Our windscreen lifter parks its arm with spring-closed calipers on steel discs. A caliper must float along the disc's axis so that both linings bear, and it hangs on two guides. Please design the guide.

It stands on a seat; take the face that stops the ear at the other end as datum. There is an M8 thread in line with the guide, and the seat is at least 20 mm across. The caliper's ear is 20 mm thick with a 14 mm bore, and needs 1 mm of float along the guide. It must not come off. An M8 socket screw has a 13 mm head.

Braking puts 1540 N on the linings, 36 mm inboard of the guides, which stand 120 mm apart. That makes about 0.9 kN sideways on each. The workshop is dusty. We need 160 a year.

The ear has to slide while the screw stays tight, so the guide is a sleeve that the screw clamps against the seat. It is 21 mm long under its head: 20 mm of ear and 1 mm of float.

The outside is 13.88 mm, which leaves 0.12 mm in the 14 mm bore, enough to slide with some dust about. The 20 × 4 mm head overlaps the bore by 3 mm all round and carries the screw's head. A 9 mm bore clears the M8.

About 15 kN of screw clamp holds the 0.9 kN by friction. On the chamfered end, 12.9 mm outside and 9 mm inside, that is 225 MPa. Mild steel would be near its yield, so I use C45, zinc plated. The shape is all diameters, so it is turned from bar.

The part in build123d (millimetres):

```python
"""Brake guide. The caliper floats on two of these, so that both linings bear on the disc.
z = 0 is the underside of the head, and the seat is at z = -21."""

from types import SimpleNamespace as Sizes
from build123d import *

CLEAR = {4: 4.5, 5: 5.5, 6: 6.6, 8: 9, 10: 11, 12: 13.5, 16: 17.5, 20: 22}
LEAD_IN = 0.5  # chamfer on the sleeve's outer end and the head's rim
RUN = 0.06
BRAKE = Sizes(pad=-16, chamber=90, bore=80, holes=(20, 60), air=0.5, spring=2200)  # from the disc's rim; N
BRAKE_EAR, BRAKE_GUIDE, GUIDE_HEAD = 20, 14, (20, 4)


def lathe(*corners, mode=Mode.ADD):
    """Revolves a profile about z. Corners are (diameter, z) or (diameter, z, chamfer)."""
    points, outline = [Vector(c[0] / 2, c[1]) for c in corners], []
    for k, (c, p) in enumerate(zip(corners, points)):
        beside = (points[k - 1], points[(k + 1) % len(points)])
        outline += [p + (q - p).normalized() * c[2] for q in beside] if len(c) > 2 else [p]
    with BuildSketch(Plane.XZ) as half:
        Polygon(*[(p.X, p.Y) for p in outline], align=None)
    revolve(half.sketch, Axis.Z, mode=mode)


GUIDE_L = BRAKE_EAR + 2 * BRAKE.air

d, (head, t) = BRAKE_GUIDE - 2 * RUN, GUIDE_HEAD
with BuildPart() as part:
    lathe((CLEAR[8], -GUIDE_L), (d, -GUIDE_L, LEAD_IN), (d, 0), (head, 0), (head, t, LEAD_IN), (CLEAR[8], t))

result = part.part
```
